Two cups, one for each foot, cradle the heels of someone hanging from an inversion table, so 40,000 are needed a year. Each sits on a 22 mm painted steel rod and must swivel with the foot by hand yet stay where it is left; from the rod's axis, a steel clip holds its back 17 mm behind and its two sides 77 mm apart, and the clip is 62 mm high. A bare or shod heel may press with 670 N, half the heaviest user's weight, and the cup must be comfortable and stand up to sweat.

A heel needs a soft trough and the rod needs a grippy bore. Moulded natural rubber gives both in one piece.

The trough has a 33 mm radius and runs along the leg. Its bottom lies 16 mm in front of the rod's axis, so about 5 mm of rubber covers the rod. The sides reach 41 mm in front of the axis and wrap round the heel. The cup is 114 mm high to spread the load, and its front corners are rounded at 46 mm to ease it off the calf and foot. The trough is cut after that rounding, which alone would leave its rim with no radius, to dig into bare skin. The rim is therefore rounded at 3 mm all the way round, like the cup's outer side edges.

The bore is 21 mm on a 22 mm rod. That squeeze gives enough friction to hold the cup's angle while a hand or foot can still turn it.

A solid block this thick would cure slowly and weigh more. Two pockets, 52 x 30 mm and 24 mm deep, are therefore cored from the back, one on each side of the rod. They taper 3° for release and leave about 6 mm of rubber beside the bore.

The model, in FreeCAD:

```python
"""Heel cup. The rod's axis is y. The trough for the heel runs along x and opens to +z; the back is cored out."""

import math

import FreeCAD as App
import Part
from FreeCAD import Vector

SOFT_GRIP = 1
ROD_D = 22
CUP_W = 77
CUP_H = 114
CUP_BACK = 17
CUP_REACH = 41
CUP_ROUND = 46
TROUGH_R, TROUGH_Z, CUP_HEEL = 33, 16, 8
CUP_POCKET = (52, 30, 24, 31)  # wide, long, deep, from the rod

wide, long, deep, apart = CUP_POCKET


def edges_along_y(shape, z):
    return [
        e
        for e in shape.Edges
        if abs(e.CenterOfMass.y) < 0.01 and abs(e.CenterOfMass.z - z) < 0.01
    ]


cup = Part.makeBox(
    CUP_H, CUP_W, CUP_BACK + CUP_REACH, Vector(-CUP_H / 2, -CUP_W / 2, -CUP_BACK)
)
cup = cup.makeFillet(CUP_ROUND, edges_along_y(cup, CUP_REACH))
cup = cup.makeFillet(CUP_HEEL, edges_along_y(cup, -CUP_BACK))
ends = [f for f in cup.Faces if abs(f.CenterOfMass.y) > CUP_W / 2 - 0.01]
cup = cup.makeFillet(3, [e for f in ends for e in f.Edges])

trough = Part.makeCylinder(
    TROUGH_R, 2 * CUP_H, Vector(-CUP_H, 0, TROUGH_Z + TROUGH_R), Vector(1, 0, 0)
)
rod_hole = Part.makeCylinder(
    (ROD_D - SOFT_GRIP) / 2, 2 * CUP_W, Vector(0, -CUP_W, 0), Vector(0, 1, 0)
)

# The pocket's corner centres; the corner radius shrinks with the 3 degree draft
corner = 6
x, y = long / 2 - corner, wide / 2 - corner
core = Part.makePolygon(
    [
        Vector(-x, -y, -CUP_BACK),
        Vector(x, -y, -CUP_BACK),
        Vector(x, y, -CUP_BACK),
        Vector(-x, y, -CUP_BACK),
        Vector(-x, -y, -CUP_BACK),
    ]
)
mouth = core.makeOffset2D(corner)
floor = core.makeOffset2D(corner - deep * math.tan(math.radians(3)))
floor.translate(Vector(0, 0, deep))
pocket = Part.makeLoft([mouth, floor], True, True)
pockets = [pocket.translated(Vector(side * apart, 0, 0)) for side in (-1, 1)]

# The trough's rim lies against bare skin, so it is rounded all the way round
cup = cup.cut(trough)
trough_face = min(
    cup.Faces,
    key=lambda f: f.CenterOfMass.distanceToPoint(Vector(0, 0, TROUGH_Z)),
)
cup = cup.makeFillet(3, trough_face.Edges)

result = cup.cut(rod_hole).cut(pockets)
Part.show(result)
```
